The rod pulls a needle carrier with up to 73 N at 7 bar. The needles push back 14.8 mm off its axis, which bends it with up to 890 N mm.

Datum: the shoulder against the piston, z towards the carrier, in mm.

- Piston: a hub 4.1 thick with a 3.5 hole. Behind the hub, a magnet leaves a space 6 in diameter and 2 deep. The piston's guide ring, 4.3 behind the datum, presses sideways with up to 78 N.
- Buffer: a polyurethane washer of 5.8 bore, 0.5 thick, which grips the rod from z=0 to 0.5 and meets the cylinder head when the rod is fully out.
- Cylinder head: guide ring of 6 bore and O-ring 6 × 1.5. The head is pushed on over the carrier end.
- Carrier: a flat flange at z=27.3, held by an M3 screw that reaches 4.7 into the rod. The rod must be held still while this is tightened.

The outer end works in lint and damp air. 1,000 a year.

A bare rod in damp air calls for stainless steel. 304 is turned at both ends and ground to 5.95 mm for the seal.

The piston sits on a 3.48 mm stub and is fixed by riveting it over to a 5 mm head, which fits inside the magnet and takes no length for a nut. Retaining compound on the stub keeps air from leaking through the piston's hole. The stub is a weak section: 78 × 4.3 / 4.1 = 82 MPa in bending, plus 8 MPa of pull.

At the other end an M3 thread, 7 mm deep, takes the carrier's screw. Two flats, 5 mm across and 3 mm long, hold a spanner. Treated as a 5 mm tube round the thread, this end sees 890 / 10.7 = 83 MPa. Both values are well below the yield of 304.

The flats run out in 30° ramps, so that the rod seal slides over them uncut when the head goes on.

The part in build123d (millimetres):

```python
"""Piston rod. z = 0 is the shoulder that the piston is riveted against."""

from math import radians, tan
from build123d import *

STROKE = 15
LEAD = 0.3  # lead-in on small bores and shaft ends
POINT = 140  # angle of the drills
PITCH = {2.5: 0.45, 3: 0.5, 4: 0.7, 5: 0.8, 6: 1}
TAP_RUNOUT = 1.6  # pitches of drilled hole under a thread
FLANK_S = 24
BARREL_LENGTH = 32
CLIP_GROOVE_WIDTH = 1.1
CLIP_EDGE = 0.9
CLIP_PLAY = 0.1  # between head and groove
SEAL_LEAD_ANGLE = 30
GUIDE_GROOVE_WIDTH = 2.6
RING_GROOVE_WIDTH = 1.8
LAND = 0.6
MAGNET_LENGTH = 2
MAGNET_PLAY = 0.1
BUFFER_LENGTH = 0.5
STUB, STUB_PLAY, RIVET_HEAD, RIVET_HEIGHT = 3.5, 0.02, 5, 0.7  # centres the piston, and is riveted over it
ROD, ROD_PLAY = 6, 0.05
ROD_STANDOUT = 3.5  # at the end of the piercing stroke
ROD_FLATS, ROD_FLATS_LENGTH = 5, 3
ROD_THREAD = 3
ROD_THREAD_DEPTH = 7
FRONT_S = FLANK_S + BARREL_LENGTH
FLANGE_S = FRONT_S + ROD_STANDOUT + STROKE
LEAD_SLOPE = tan(radians(SEAL_LEAD_ANGLE))
PISTON_LENGTH = HEAD_LENGTH = 3 * LAND + RING_GROOVE_WIDTH + GUIDE_GROOVE_WIDTH
HUB_LENGTH = PISTON_LENGTH - MAGNET_LENGTH - MAGNET_PLAY
RIVET_TAIL = round(RIVET_HEIGHT * (RIVET_HEAD / (STUB - STUB_PLAY)) ** 2, 1)  # stands past the hub before it is riveted
CLIP_GROOVE_Z = BARREL_LENGTH - CLIP_EDGE - CLIP_GROOVE_WIDTH
HEAD_Z = CLIP_GROOVE_Z - CLIP_PLAY - HEAD_LENGTH
HEAD_S = FLANK_S + HEAD_Z
PISTON_S = HEAD_S - BUFFER_LENGTH  # its rod side, with the buffer resting on the head's nose
ROD_LENGTH = FLANGE_S - PISTON_S
UP = (Align.CENTER, Align.CENTER, Align.MIN)
DOWN = (Align.CENTER, Align.CENTER, Align.MAX)


def turned(profile):
    """A solid of revolution about z from (radius, z) points."""
    with BuildPart() as solid:
        with BuildSketch(Plane.XZ):
            Polygon(*profile, align=None)
        revolve(axis=Axis.Z)
    return solid.part


def cone_depth(diameter, angle=POINT):
    return diameter / 2 / tan(radians(angle / 2))


def core(thread):
    return round(thread - PITCH[thread], 2)


def core_depth(thread, depth):
    return round(depth + TAP_RUNOUT * PITCH[thread], 1)


def tapping(thread, depth, mouth=LEAD):
    """The room of a blind tapped hole from z = 0 down."""
    r, inner, floor = thread / 2, core(thread) / 2, core_depth(thread, depth)
    return turned([(0, 0), (r + mouth, 0), (r, -mouth), (r, -depth), (inner, -depth), (inner, -floor), (0, -floor - cone_depth(2 * inner))])


riveted = True  # as fitted; False gives the rod as turned, with a straight tail that passes the piston's hole

ramp = (ROD - ROD_FLATS) / 2 / LEAD_SLOPE
flat_z = ROD_LENGTH - ROD_FLATS_LENGTH
with BuildPart() as rod:
    Cylinder((ROD - ROD_PLAY) / 2, ROD_LENGTH, align=UP)
    chamfer(rod.edges().sort_by(Axis.Z)[-1], LEAD)
    # Stub for the piston
    Cylinder((STUB - STUB_PLAY) / 2, HUB_LENGTH, align=DOWN)
    with Locations((0, 0, -HUB_LENGTH)):
        if riveted:
            Cylinder(RIVET_HEAD / 2, RIVET_HEIGHT, align=DOWN)
        else:
            Cylinder((STUB - STUB_PLAY) / 2, RIVET_TAIL, align=DOWN)
    chamfer(rod.edges().sort_by(Axis.Z)[0], LEAD)
    with Locations((0, 0, ROD_LENGTH)):
        add(tapping(ROD_THREAD, ROD_THREAD_DEPTH), mode=Mode.SUBTRACT)
    # Spanner flats, which end in ramps for the rod seal
    with BuildSketch(Plane.XZ):
        Polygon((ROD_FLATS / 2, ROD_LENGTH), (ROD_FLATS / 2, flat_z), (ROD / 2, flat_z - ramp), (ROD / 2, ROD_LENGTH), align=None)
        mirror(about=Plane.YZ)
    extrude(amount=ROD, both=True, mode=Mode.SUBTRACT)

result = rod.part
```
